Every robot leaves the works with its identity and ratings on show: maker, serial number, year, load, mass, voltage and power.

- Room for eight lines of 30 characters, 3 mm high, readable for the life of the machine.
- It goes on a flat, painted steel panel of the cabinet, near an upper corner. From the part's centre, the panel stays flat for 45 mm toward both edges.
- The panel must not be pierced, as the cabinet keeps out oil mist.
- People brush past it, so no sharp corners.
- No load but its own weight.
- 200 a year.

Eight lines at a 6 mm pitch take 48 mm, and 30 characters of this height about 70. With margins that gives 80 x 62 mm, which keeps 5 mm or more from the panel's bends.

The panel may not be pierced, so the plate is glued and has no holes. That calls for a light, flat piece with a large back: 0.8 mm aluminium weighs about 11 g and lies flat under the adhesive. 5052 resists oil and damp without paint, so nothing can flake off with the text.

It is cut on the laser, with 2 mm corner radii so that it neither catches a sleeve nor starts to peel at a point. Tumbling takes off the burr.

The model, in OpenSCAD:

```openscad
// Rating plate.

$fn = 96;

RATING_PLATE = [80, 62];
RATING_PLATE_T = 0.8;

module plate(size, t, corner) {
    linear_extrude(t)
        offset(r = corner)
            square([size[0] - 2 * corner, size[1] - 2 * corner], center = true);
}

plate(RATING_PLATE, RATING_PLATE_T, 2);
```
